- Lower half of an underwater thruster's housing. It holds the motor and bolts to a vehicle. Datum: flow axis, split plane, mid-length; y downstream, z up; mm.
- Bearings 65 × 7 at y ±23, with 0.3 total end play.
- Rotor tube 49.95 across, ending at y ±31.5; 49 passage beyond.
- Stator 83.6 across, y −14 to 12.5, nipped by 0.08. Its lead spout spans x −17.4 to −7.4, y −14 to −5.4, down to z −42.5. Lead plugs 5.6 thick must pass.
- Upper half: M4 screws at (±29.3, ±35.7) and (±38.8, ±22.8), heads below; 3 mm dowels at (35, 30) and (−35, −30).
- Vehicle pad at z −50: two M4 screws, y ±25.
- Loads: 31 N along the axis either way, 0.6 N·m about it.
- Floods with sandy water; must drain.
- Room: 110 wide, 100 long.
- 200 a year.

At 200 a year a mould would not pay, so the shell is sintered in PA12. Split plane, seats, groove, the 50.5 mm end bores and the dowel holes are then milled in one setting, from 0.5 mm of added stock, since the bearings need true bores, and sintering, good to some 0.3 mm, could close the gap round the tube.

The seats are 65.05 mm, with shoulders 53.3 mm apart for the end play. A shallow groove in each holds a bead of sealant. The stator groove is 83.52 mm, which gives the nip while the shell is dry. Soaked, PA12 grows by some 0.2%, here 83.5 × 0.002 = 0.17 mm, and the nip of 0.08 mm is lost. So the stator is also bedded on the shell's ribs in beads of the same sealant, for which two recesses, 3 mm wide and 0.5 mm deep, cross the ribs at y ±8. The soaked gap is (0.17 − 0.08) / 2 = 0.045 mm a side, which stretches a bead by 0.045 / 0.5 = 9%. The groove's ends stay free of sealant, as the running gap floods through them. The upper half's designer is asked for the same two recesses. The model is the finished shell, drawn to the milled sizes; the file for sintering, with the 0.5 mm of stock added, is still to be made from it. Round the tube's ends the bore closes to 50.5 mm, a gap of 0.275 mm against coarse sand. Finer grains pass, and only the bearings' own seals stop them.

A straight window of 10.4 × 9 mm passes the plugs, then holds the spout against turning: 0.6 / 0.042 = 14 N.

The foot is an ellipse of 81 × 14 mm. Thrust pulls an insert with up to 31 × 50 / 50 = 31 N, and torque adds 0.6 / (2 × 0.007) = 43 N.

Behind a 1.6 mm skin the shell is hollow and ribbed. Four 3 mm drains and two weep holes empty it.

The part in build123d (millimetres):

```python
"""Lower shell, as milled. The file for sintering, still to be made, needs 0.5 mm more on the milled faces."""

import functools
from build123d import *

AXIS_HEIGHT = 50
HULL = [(47.5, 0), (47, 10), (45, 20), (40.8, 30), (32.7, 40), (26.8, 45)]  # radius, distance from the middle
LIP_D, LIP_AT = 50, 44.4
MOUTH_D, MOUTH_AT = 49, 32.3
SEAM_CHAMFER = 0.25
FOOT_LENGTH, FOOT_WIDTH, FOOT_BLEND = 81, 14, 1.5
SCREW_SITES = [(29.3, 35.7), (38.8, 22.8)]  # from the axis, from the middle
SCREW_HOLE = 4.5
HEAD_POCKET = 8.6
HEAD_SEAT = 8.5
DOWEL_LENGTH = 10
DOWEL_SITE = (35, 30)
DOWEL_HOLE = 3.05
INSERT_D = 5
INSERT_PITCH = 50
INSERT_HOLE_DEPTH = 11
LEAD_IN, EDGE = 0.4, 0.3
BEARING_D = 65
BEARING_WIDTH = 7
BEARING_AT = 23
SEAT_D, SEAT_WALL, END_PLAY = 65.05, 2, 0.3
SEAT_END = BEARING_AT + (BEARING_WIDTH + END_PLAY) / 2
BED_WIDTH, BED_DEPTH = 3, 0.5  # a groove in each seat for the bead of sealant that beds the outer ring, however the nylon swells
SHOULDER_D, SHOULDER_RELIEF = 61, 1
THROTTLE_D = 50.5  # the gap round the tube's ends is half the motor's running gap, and keeps coarse sand from the bearings' seals
WALL, FLANGE, RIB_ANGLES, RIB_END, GUTTER, CHAMBER_END = 1.6, 3, (62, 118), 28, 6, 32.5
VENT_D = 3
DRAINS = [(-20, 13), (-77, 0), (-103, 0), (-160, 13)]
WEEP_D, WEEP_START, WEEP_LEVEL = 2.5, (22.5, 31, 27.5), 17  # from each chamber's end into a screw pocket, for an upright axis
CAN_D = 83.6
CAN_FRONT = 14
CAN_REAR = 12.5
SPOUT_X = -12.4
SPOUT_WIDTH = 10
SPOUT_LENGTH = 8.6
CAN_PLAY, NIP = 0.2, 0.08  # the closed shells nip the can between their ribs; the running gap floods through the play at its ends
GROOVE_D, GROOVE_FRONT, GROOVE_REAR = CAN_D - NIP, CAN_FRONT + CAN_PLAY, CAN_REAR + CAN_PLAY
CAN_BED_AT = 8  # recesses across the ribs for beads of sealant, which hold the can when the soaked nylon outgrows the nip
SCREWS = [(i * x, j * y) for x, y in SCREW_SITES for i in (-1, 1) for j in (-1, 1)]
DOWELS = [(i * DOWEL_SITE[0], i * DOWEL_SITE[1]) for i in (-1, 1)]
INSERTS = [(0, i * INSERT_PITCH / 2) for i in (-1, 1)]
ON_BASE = (Align.CENTER, Align.CENTER, Align.MIN)
HANGING = (Align.CENTER, Align.CENTER, Align.MAX)


@functools.cache
def hull():
    """The barrel above the split plane, with the passage and its rounded lips."""
    with BuildPart() as barrel:
        with BuildSketch():
            with BuildLine():
                skin = Spline(*[(r, -y) for r, y in HULL[:0:-1]], *HULL)
                TangentArc(skin @ 1, (LIP_D / 2, LIP_AT), tangent=skin % 1)
                TangentArc(skin @ 0, (LIP_D / 2, -LIP_AT), tangent=-(skin % 0))
                Polyline((LIP_D / 2, LIP_AT), (MOUTH_D / 2, MOUTH_AT), (MOUTH_D / 2, -MOUTH_AT), (LIP_D / 2, -LIP_AT))
            make_face()
        revolve(axis=Axis((0, 0, 0), (0, -1, 0)), revolution_arc=180)
        chamfer(barrel.edges().filter_by(GeomType.BSPLINE).filter_by_position(Axis.Z, -EDGE, EDGE), SEAM_CHAMFER)
    return barrel.part


@functools.cache
def motor_room():
    """What both shells leave free: the throttles round the tube's ends, the bearing seats, the stator groove and the screw holes"""
    half = [(0, MOUTH_AT), (THROTTLE_D / 2, MOUTH_AT), (THROTTLE_D / 2, SEAT_END + SHOULDER_RELIEF), (SHOULDER_D / 2, SEAT_END + SHOULDER_RELIEF),
            (SHOULDER_D / 2, SEAT_END), (SEAT_D / 2, SEAT_END)]
    groove_middle, groove_width = (GROOVE_REAR - GROOVE_FRONT) / 2, GROOVE_FRONT + GROOVE_REAR
    with BuildPart() as room:
        with BuildSketch():
            Polygon(*[(r, -y) for r, y in half], *half[::-1], align=None)
            with Locations((0, groove_middle)):
                Rectangle(GROOVE_D / 2, groove_width, align=(Align.MIN, Align.CENTER))
            with Locations((0, -BEARING_AT), (0, BEARING_AT)):
                Rectangle(BEARING_D / 2 + BED_DEPTH, BED_WIDTH, align=(Align.MIN, Align.CENTER))
            with Locations((0, -CAN_BED_AT), (0, CAN_BED_AT)):
                Rectangle(GROOVE_D / 2 + BED_DEPTH, BED_WIDTH, align=(Align.MIN, Align.CENTER))
        revolve(axis=Axis.Y)
        # Lead-ins along the split plane
        for diameter, middle, width in ((SEAT_D, 0, 2 * SEAT_END), (GROOVE_D, groove_middle, groove_width)):
            with BuildSketch():
                with Locations((0, middle)):
                    Rectangle(diameter + 2 * LEAD_IN, width + 2 * LEAD_IN)
            extrude(amount=2 * LEAD_IN, taper=45, both=True)
        with Locations(*SCREWS):
            Cylinder(SCREW_HOLE / 2, 2 * AXIS_HEIGHT)
    return room.part


@functools.cache
def chambers():
    """The hollow between a shell's skin and its bearing seats. It widens toward the stator groove, from where the powder is blown out"""
    skin = Edge.make_spline([(r, y, 0) for r, y in HULL[:0:-1]] + [(r, -y, 0) for r, y in HULL])
    lining = [skin @ (k / 10) + (skin % (k / 10)).rotate(Axis.Z, -90) * WALL for k in range(11)]
    with BuildPart() as ribs:
        for angle in RIB_ANGLES:
            with Locations(Rot(0, -angle, 0) * Pos(0, GUTTER / 2, 0)):
                Box(AXIS_HEIGHT, RIB_END - GUTTER / 2, WALL, align=(Align.MIN, Align.MIN, Align.CENTER))
        # The flange and the ribs stop at a gutter, which leads air to the crown and water to the keel
        with Locations((0, GUTTER / 2, 0)):
            Box(2 * AXIS_HEIGHT, AXIS_HEIGHT, 2 * FLANGE, align=(Align.CENTER, Align.MIN, Align.CENTER))
        # Solid flanks round the screws and dowels
        with BuildSketch():
            (near_x, near_y), (far_x, far_y) = SCREW_SITES
            boss = HEAD_POCKET / 2 + WALL
            Polygon((far_x - boss / 2, far_y - boss), (AXIS_HEIGHT, far_y - boss), (AXIS_HEIGHT, AXIS_HEIGHT), (near_x - boss, AXIS_HEIGHT),
                    (near_x - boss, near_y - boss / 2), (far_x - boss, far_y - boss / 2), align=None)
            mirror(about=Plane.YZ)
        extrude(amount=AXIS_HEIGHT)
        mirror(about=Plane.XZ)
    with BuildPart() as hollow:
        with BuildSketch():
            with BuildLine():
                edge = Spline(*lining)
                Line(edge @ 1, edge @ 0)
            make_face()
            with Locations((BEARING_D / 2 + SEAT_WALL, 0)):
                Rectangle(AXIS_HEIGHT, 2 * CHAMBER_END, align=(Align.MIN, Align.CENTER), mode=Mode.INTERSECT)
        revolve(axis=Axis((0, 0, 0), (0, -1, 0)), revolution_arc=180)
        add(ribs.part, mode=Mode.SUBTRACT)
    return hollow.part


def outlets(sites, side):
    """The holes by which the chambers flood and drain; side is 1 above the split plane and -1 below it"""
    with BuildPart() as holes:
        for angle, y in sites:
            with Locations(Pos(0, y, 0) * Rot(0, 90 - angle, 0) * Pos(0, 0, CAN_D / 2 + WALL / 2)):
                Cylinder(VENT_D / 2, AXIS_HEIGHT - CAN_D / 2, align=ON_BASE)
        (x, y, z), (screw_x, screw_y) = WEEP_START, SCREW_SITES[0]
        for end in (-1, 1):
            start, run = Vector(x, end * y, side * z), Vector(screw_x - x, end * (screw_y - y), side * (WEEP_LEVEL - z))
            with Locations(Plane(start, z_dir=run)):
                Cylinder(WEEP_D / 2, run.length, align=ON_BASE)
    return holes.part


holes = outlets(DRAINS, -1)
window = Pos(SPOUT_X, SPOUT_LENGTH / 2 - CAN_FRONT, -AXIS_HEIGHT)
with BuildPart() as hollow:
    add(chambers(), rotation=(0, 180, 0))
    with Locations(*[(x, y, -AXIS_HEIGHT) for x, y in INSERTS]):
        Cylinder(INSERT_D, AXIS_HEIGHT - BEARING_D / 2, align=ON_BASE, mode=Mode.SUBTRACT)
    with Locations(window * Pos(0, WALL / 2 + CAN_PLAY / 2, 0)):
        Box(SPOUT_WIDTH + 2 * (CAN_PLAY + WALL), SPOUT_LENGTH + CAN_PLAY + WALL, AXIS_HEIGHT, align=ON_BASE, mode=Mode.SUBTRACT)
with BuildPart() as shell:
    add(hull(), rotation=(0, 180, 0))
    with BuildSketch(Plane.XY.offset(-AXIS_HEIGHT)):
        Ellipse(FOOT_LENGTH / 2, FOOT_WIDTH / 2, rotation=90)
    extrude(amount=AXIS_HEIGHT - THROTTLE_D / 2)
    fillet(shell.edges(Select.NEW), FOOT_BLEND)
    add(hollow.part, mode=Mode.SUBTRACT)
    add(motor_room(), mode=Mode.SUBTRACT)
    with BuildSketch(Plane.XY.offset(-HEAD_SEAT)):
        with Locations(*SCREWS):
            Circle(HEAD_POCKET / 2)
    extrude(amount=-AXIS_HEIGHT, mode=Mode.SUBTRACT)
    with Locations(*DOWELS):
        Cylinder(DOWEL_HOLE / 2, DOWEL_LENGTH / 2, align=HANGING, mode=Mode.SUBTRACT)
        Cone(DOWEL_HOLE / 2, DOWEL_HOLE / 2 + LEAD_IN, LEAD_IN, align=HANGING, mode=Mode.SUBTRACT)
    # A straight window passes the sleeved plugs, and then keys the stator by its spout
    with Locations(window):
        Box(SPOUT_WIDTH + 2 * CAN_PLAY, SPOUT_LENGTH + 2 * CAN_PLAY, AXIS_HEIGHT, align=ON_BASE, mode=Mode.SUBTRACT)
    with Locations(*[(x, y, -AXIS_HEIGHT) for x, y in INSERTS]):
        Cylinder(INSERT_D / 2, INSERT_HOLE_DEPTH, align=ON_BASE, mode=Mode.SUBTRACT)
        Cone(INSERT_D / 2 + LEAD_IN, INSERT_D / 2, LEAD_IN, align=ON_BASE, mode=Mode.SUBTRACT)
    add(holes, mode=Mode.SUBTRACT)

result = shell.part
```
